- Job: keep the feet of two posts apart and parallel, low down in the stand of a classroom robot.
- The posts' facing sides are 1,000 mm apart; each post is 40 mm wide.
- The rail's top face lies 152 mm above the floor. Nothing rests on it, and the space down to the floor is free.
- At each end a corner bracket 38 mm wide sits on top of the rail and against the post. It has two M5 screws in each leg, 20 mm apart across the rail and 37 mm from the post's face.
- The bracket's place must be adjustable along the rail.
- Load: 170 N along the rail, when the 34 kg machine is dragged over the floor.
- Needed: two a year.

The rail is a spacer. It carries only its own weight and 170 N end to end, so height buys little here. Width does matter: the bracket has two screws side by side, and together they keep the corner from twisting.

So I lay a 40 x 20 mm slotted aluminium profile flat. Its top has two slots 20 mm apart, which take both screws, and the bracket can slide until it lies flat against the post. A 20 x 20 profile has one slot on top and would leave one of the two screws without a seat.

The only work is two saw cuts, 1,000 mm apart. They must be square, because the posts butt on them and the rail's length sets their distance. There are no drilled holes, and the rail can go in either way round.

CAD program (CadQuery, mm):

```python
"""Lower rail, along x. The origin is its middle, so its top face, 152 above the floor, is at z = 10."""

import cadquery as cq

CELL, SLOT, SLOT_LIP, SLOT_WIDE, SLOT_DEEP, SLOT_FLOOR, CORE, SKIN = 20, 6, 1.6, 11, 6, 5.8, 4.2, 1.8
SPAN = 1000  # between the posts


def prism(half):
    """Bar as long as the rail, its section given by the half at positive y, from top to bottom."""
    points = [*half, *((-y, z) for y, z in reversed(half))]
    return cq.Workplane("YZ").polyline(points).close().extrude(SPAN / 2, both=True)


top = CELL / 2
knee = SLOT_DEEP - (SLOT_WIDE - SLOT_FLOOR) / 2
slot = prism([
    (SLOT / 2, top),
    (SLOT / 2, top - SLOT_LIP),
    (SLOT_WIDE / 2, top - SLOT_LIP),
    (SLOT_WIDE / 2, top - knee),
    (SLOT_FLOOR / 2, top - SLOT_DEEP),
])
upper = [(3, top - SKIN), (3, top - 4), (6, top - 7)]
hollow = prism([*upper, *((y, -z) for y, z in reversed(upper))])
cores = cq.Workplane("YZ").rarray(CELL, CELL, 2, 1).circle(CORE / 2).extrude(SPAN / 2, both=True)

rail = (
    cq.Workplane("YZ")
    .rect(2 * CELL, CELL)
    .extrude(SPAN / 2, both=True)
    .edges("|X")
    .fillet(1)
    .cut(hollow)
    .cut(cores)
)

# a slot on each outer side of a cell
for middle, angles in ((-CELL / 2, (0, 90, 180)), (CELL / 2, (0, 180, 270))):
    for angle in angles:
        rail = rail.cut(slot.rotate((0, 0, 0), (1, 0, 0), angle).translate((0, middle, 0)))

result = rail
```
